A robot's turning axis needs a sacrificial stop at each end of a curved slot in its base. The slot runs from 252 to 296 mm radius about the axis, and its end corners are rounded 10.5 mm. A sliding shuttle arrives with a radial face, 24.2° short of the slot's radial end wall, and a dog sweeps by 34 mm above the slot's floor. The drive's peak of 11 kN m must leave the part unharmed, while an overrun brings 7.1 kJ, which it must absorb before it is replaced; 800 are needed a year.

The part has to be stiff up to a limit and then shorten a long way at a steady force. A square tube folding along its length does that, and it comes as stock.

I take 30 x 30 x 3 mm in S355. Its section is about 300 mm², so it yields near 107 kN. The drive's peak gives 11,000 / 0.268 = 41 kN, well below. If it folds at about 100 kN over 75 mm it takes 7.5 kJ; this is an estimate to be tested.

Both ends are mitred 12°, so they point to the axis and the shuttle's radial face meets the tube flat. The slot's end wall needs smaller corners to do the same: the tube's end reaches from 258.7 to 289.3 mm radius, but 10.5 mm corners leave that wall flat only from 262.3 to 285.3 mm. The tube's upright sides would strike such corners up to 0.8 mm early, and the drive's 41 kN would dent their edges. So I ask the base's designer to cut the slot's end corners to a radius of 6 mm at most. At 6 mm the wall is flat from 257.9 to 289.9 mm, and the tube's whole end bears on it. The tube is drawn for that slot, and mustn't go into one with 10.5 mm corners. The length is 114 mm on the centre line and 108 mm on the short side, which leaves metal for the 75 mm stroke. A straight tube centred at 268 mm radius clears the slot's inner wall by 1 mm at its middle. At 30 mm high it passes 4 mm under the dog. Sawing is the only forming step.

The model, in build123d:

```python
"""Crush tube. Square tube along x, mitred so that both ends point to the robot's turning axis, which runs along z at y = -268.
The origin is the tube's centre, 15 mm above the slot's floor.
The whole end bears on the slot's end wall only if the corners there are rounded 6 mm at most."""

from math import cos, radians, sin, tan
from build123d import *

def polar(r, angle, at=(0, 0)):
    return at[0] + r * cos(radians(angle)), at[1] + r * sin(radians(angle))


ADD, CUT, COMMON = Mode.ADD, Mode.SUBTRACT, Mode.INTERSECT
WAY = {"X": Vector(1, 0, 0), "Y": Vector(0, 1, 0), "Z": Vector(0, 0, 1)}


def spot(axis, h, at=(0, 0)):
    """The point at h along an axis; at gives the other two coordinates in the order x, y, z."""
    return Vector({"X": (h, *at), "Y": (at[0], h, at[1]), "Z": (*at, h)}[axis])


def seat(axis, h, at=(0, 0), way=1, turn=0):
    """Stands a piece that is drawn along z on that point."""
    return Plane(spot(axis, h, at), spot(axis, 0, polar(1, turn)), WAY[axis] * way).location


def quartered(points):
    """An outline that is symmetric both ways, from its first quarter."""
    half = [*points, *[(-u, v) for u, v in points[::-1]]]
    return [*half, *[(-u, -v) for u, v in half]]


def push(axis, sketch, a, b, mode=ADD):
    extrude(seat(axis, min(a, b), way=-1 if axis == "Y" else 1) * sketch, abs(b - a), dir=WAY[axis], mode=mode)


def prism(axis, points, a, b, r=0, mode=ADD):
    with BuildSketch() as outline:
        Polygon(*points, align=None)
        if r:
            fillet(outline.vertices(), r)
    push(axis, outline.sketch, a, b, mode)


CRUSH_R = 268
CRUSH_SIDE = 30
CRUSH_WALL = 3
CRUSH_HALF = 12

half, slope = CRUSH_SIDE / 2, tan(radians(CRUSH_HALF))
with BuildPart() as tube:
    prism("X", quartered([(half, half)]), -CRUSH_R, CRUSH_R, 2 * CRUSH_WALL)
    prism("X", quartered([(half - CRUSH_WALL, half - CRUSH_WALL)]), -CRUSH_R, CRUSH_R, CRUSH_WALL, CUT)
    prism("Z", [(sx * (CRUSH_R + y) * slope, y) for sx, y in ((-1, -half), (1, -half), (1, half), (-1, half))], -half, half, mode=COMMON)

result = tube.part
```
